Three doors of an outdoor robot each look out through a depth camera. Design the piece that holds the camera in the door; 30 a year.

The door's skin is 2 mm thick, with a round-ended window 134 x 34 mm. The camera is round-ended too, 124 x 29 mm and 26 mm deep, and weighs 115 g. It has two M4 threads in its back, 95 mm apart, and its lead leaves from the middle of the back. Its glass should sit slightly behind the skin's outer face, safe from scratches but with a free view.

A frame tube begins 26 mm below the window's centre, and 55 mm is free behind the skin. Rain runs down the door and must not get in round the window. No screws may show outside.

One printed PA12 piece combines a pocket, a flange and a nose, which at 30 a year needs no tool.

The nose, 133.4 x 33.4 mm, fills the window with 0.3 mm of play all round and ends flush with the skin. Behind it a flange of 150 x 44 mm and 3 mm thickness is bonded to the skin's inside. The glue holds the piece, seals the window, and leaves no screw to see. The flange reaches 22 mm down from the centre, 4 mm clear of the tube.

The pocket has 0.3 mm of play round the camera and a 3 mm floor. Its depth sets the glass 1 mm behind the skin's face. Two 4.5 mm holes in the floor take the M4 screws from behind, and a 16 mm hole lets the lead out. Nothing seals the gap round the camera, so rain that creeps in there would leave by all three bare holes into the robot. Before the camera is screwed in, the floor therefore gets an unbroken 2 mm bead of neutral silicone sealant round each hole, which the screws then squeeze flat against the camera's back. This still needs a rain test. Whoever changes a camera lays new beads.

The part in FreeCAD (millimetres):

```python
"""Camera holder. The origin is the window's centre on the skin's inner face; y points up and z outward."""

import FreeCAD as App
import Part
from FreeCAD import Vector

WALL = 3
SKIN_T = 2
WINDOW = (134, 34)
CAMERA, CAMERA_PITCH = (124, 29, 26), 95
CLEAR = {3: 3.4, 4: 4.5, 5: 5.5, 6: 6.6, 8: 9, 10: 11}


def both(size):
    return (-size, size)


def slot(length, width, z, height):
    """A slot of this overall length and width, centred on the z axis, from z up."""
    r = width / 2
    x = length / 2 - r
    edges = [
        Part.LineSegment(Vector(-x, -r, z), Vector(x, -r, z)).toShape(),
        Part.Arc(Vector(x, -r, z), Vector(x + r, 0, z), Vector(x, r, z)).toShape(),
        Part.LineSegment(Vector(x, r, z), Vector(-x, r, z)).toShape(),
        Part.Arc(Vector(-x, r, z), Vector(-x - r, 0, z), Vector(-x, -r, z)).toShape(),
    ]
    return Part.Face(Part.Wire(edges)).extrude(Vector(0, 0, height))


def bores(places, d, depth):
    """Flat-bottomed holes that go down the z of each place."""
    return [Part.makeCylinder(d / 2, depth, place - Vector(0, 0, depth)) for place in places]


depth = CAMERA[2] - 1
holder = slot(WINDOW[0] - 0.6, WINDOW[1] - 0.6, -depth - WALL, SKIN_T + depth + WALL)

length, width = WINDOW[0] + 16, WINDOW[1] + 10
flange = Part.makeBox(length, width, WALL, Vector(-length / 2, -width / 2, -WALL))
flange = flange.makeFillet(8, [e for e in flange.Edges if e.BoundBox.ZLength > WALL / 2])
holder = holder.fuse(flange).removeSplitter()

holder = holder.cut(slot(CAMERA[0] + 0.6, CAMERA[1] + 0.6, -depth, 2 * depth))
# A bead of silicone round each of the three holes seals the floor to the camera's back
holes = bores([Vector(x, 0, -depth) for x in both(CAMERA_PITCH / 2)], CLEAR[4], WALL)
holes += bores([Vector(0, 0, -depth)], 16, WALL)
holder = holder.cut(holes)

result = holder.removeSplitter()
Part.show(result)
```
